Design the body of a 125 mL amber reagent bottle; 500,000 a year.

A screw cap closes it. Heights are below the flat rim:
- A land, 34 mm in mean diameter, presses on the rim.
- A seal ring, 32.1 mm across at the rim, needs 0.3 mm squeeze in the mouth.
- The cap's bore is 37.6 mm and its thread's crest 35.6 mm: right hand, one start, 4.23 mm pitch. Its 10° load flank, rising outwards, starts at 10.96 mm at the bore. Match it with two turns that start 110° lower.
- The 43 mm skirt ends at 13.5 mm.

The cap pulls with 325 N. The bottle holds 0.95 bar, freezes at -80 °C with 125 mL of water, and meets ethanol and bleach. Limits: a 57 mm square cell, 107 mm tall, 27 g. It stands on a 10° slope, anchors a neck tag and keeps light out.

Cold, pressure and bleach point to HDPE, pigmented through. It is extrusion blown in two halves and trimmed flat at the rim.

The squeeze sets the mouth at 31.8 mm. A 1.5 mm wall makes the neck 34.8 mm, which clears the cap's thread by 0.4 mm. The neck's thread is 37.2 mm across, 0.2 mm inside the cap's bore. The wall gives about 24 g; 2 mm would give some 32 g.

The body is round, 51 mm across, so pressure only stretches its side wall: 0.095 × 24/1.5 = 1.5 MPa. With the rim at 96.5 mm it holds 147 mL, enough for 136 mL of ice.

The base is pushed up 2 mm as an arch along the mould's pull, since a round hollow that deep would lock the halves. It stands on two arcs beside the arch, which reach 12.5 mm along it.

A 42 mm flange anchors the tag, 1.9 mm below the skirt.

The part in CadQuery (millimetres):

```python
"""Bottle. Z runs up from the bench it stands on, so a height that the brief gives below the rim lies at RIM_Z less that height."""

import math
import cadquery as cq

THREAD_D, PITCH, TURNS, THREAD_Z = 37.2, 4.23, 2, 84
DEPTH, CREST, CREST_R, LOAD_FLANK, BACK_FLANK = 1.2, 1, 0.2, 10, 45  # the thread's section
RUN_OUT, ROOTED = 20, 0.2  # degrees over which each end fades, and the section's hold in the wall
BODY_D, HEEL_R = 51, 5.5
SHOULDER_Z, SHOULDER_ANGLE, SHOULDER_R, NECK_R = 73.5, 28, 6, 1
FLANGE_D, FLANGE_Z, FLANGE_T, FLANGE_R = 42, 80.3, 1.1, 0.4
FLANGE_ROOT = 2.2  # thick enough for a thumb's push
RIM_Z, WALL = 96.5, 1.5
STAND_D, STAND_R, DISH = 38, 20, 0.4  # standing ring, and the hollow inside it
PUSH_UP, ARCH_R, ARCH_BLEND = 2, 58, 4


def rise(run, angle):
    return run * math.tan(math.radians(angle))


NECK_D = THREAD_D - 2 * DEPTH


def corner(face, point):
    target = cq.Vector(point[0], 0, point[1])
    return min(face.Vertices(), key=lambda v: (v.Center() - target).Length)


def screwed(angle):
    return cq.Location((0, 0, PITCH * angle / 360), (0, 0, 1), angle)


def thread(root_d, depth, crest, crest_r, turns, way, z):
    """A ridge whose load flank leaves the wall at z. Way 1: out of the neck, load flank below; -1: into the cap, load flank above."""
    load, back = rise(depth, LOAD_FLANK), rise(depth + ROOTED, BACK_FLANK)
    buttress = [(-ROOTED, -rise(ROOTED, LOAD_FLANK)), (depth, load), (depth, load + crest), (-ROOTED, load + crest + back)]
    section = [(root_d / 2 + way * out, z + way * up) for out, up in buttress]
    face = cq.Face.makeFromWires(cq.Workplane("XZ").polyline(section).close().val())
    tooth = face.fillet2D(crest_r, [corner(face, point) for point in section[1:3]]).outerWire()
    faded = tooth.moved(cq.Location((-way * (depth + ROOTED / 4), 0, 0)))

    helix = cq.Wire.makeHelix(PITCH, PITCH / 2, root_d / 2)
    half_turn = cq.Solid.sweep(tooth, [], helix, True, True)
    ridge = cq.Workplane(obj=half_turn)
    for k in range(1, round(2 * turns)):
        ridge = ridge.union(cq.Workplane(obj=half_turn.moved(screwed(180 * k))))
    start = cq.Solid.makeLoft([faded.moved(screwed(-RUN_OUT)), tooth])
    end = cq.Solid.makeLoft([tooth.moved(screwed(360 * turns)), faded.moved(screwed(360 * turns + RUN_OUT))])
    return ridge.union(cq.Workplane(obj=start)).union(cq.Workplane(obj=end))


def bottle_form(top=RIM_Z):
    """The solid outside of the bottle without flange and thread, with the neck carried up to top."""
    stand, heel, shoulder = (STAND_D / 2, 0), (BODY_D / 2, 0), (BODY_D / 2, SHOULDER_Z)
    neck = (NECK_D / 2, SHOULDER_Z + rise((BODY_D - NECK_D) / 2, SHOULDER_ANGLE))
    dish_r = ((STAND_D / 2) ** 2 + DISH**2) / (2 * DISH)
    halfway = (STAND_D / 4, DISH - dish_r + math.sqrt(dish_r**2 - (STAND_D / 4) ** 2))
    outline = (
        cq.Workplane("XZ")
        .moveTo(0, DISH)
        .threePointArc(halfway, stand)
        .lineTo(*heel)
        .lineTo(*shoulder)
        .lineTo(*neck)
        .lineTo(NECK_D / 2, top)
        .lineTo(0, top)
        .close()
    )
    section = cq.Face.makeFromWires(outline.val())
    for point, radius in [(stand, STAND_R), (heel, HEEL_R), (shoulder, SHOULDER_R), (neck, NECK_R)]:
        section = section.fillet2D(radius, [corner(section, point)])

    arch = (
        cq.Workplane("YZ")
        .workplane(offset=-BODY_D)
        .center(0, PUSH_UP - ARCH_R)
        .circle(ARCH_R)
        .extrude(2 * BODY_D)
    )
    form = cq.Workplane("XZ").add(section).revolve(360, (0, 0, 0), (0, 1, 0)).cut(arch)
    return form.faces("%CYLINDER").faces("<Z").edges().fillet(ARCH_BLEND)


def neck_finish():
    """What stands on the neck: the thread, and the flange that anchors a shrink band or a tag."""
    root, edge = NECK_D / 2 - ROOTED, FLANGE_D / 2
    section = (
        cq.Sketch()
        .polygon([
            (root, FLANGE_Z - FLANGE_ROOT / 2),
            (edge, FLANGE_Z - FLANGE_T / 2),
            (edge, FLANGE_Z + FLANGE_T / 2),
            (root, FLANGE_Z + FLANGE_ROOT / 2),
            (root, FLANGE_Z - FLANGE_ROOT / 2),
        ])
        .vertices(">X")
        .fillet(FLANGE_R)
    )
    flange = cq.Workplane("XZ").placeSketch(section).revolve(360, (0, 0, 0), (0, 1, 0))
    return [flange, thread(NECK_D, DEPTH, CREST, CREST_R, TURNS, 1, THREAD_Z)]


bottle = bottle_form().solids().faces(">Z").shell(-WALL)
for finish in neck_finish():
    bottle = bottle.union(finish)  # the shallow dip that blowing leaves in the bore behind thread and flange is left out

result = bottle
```
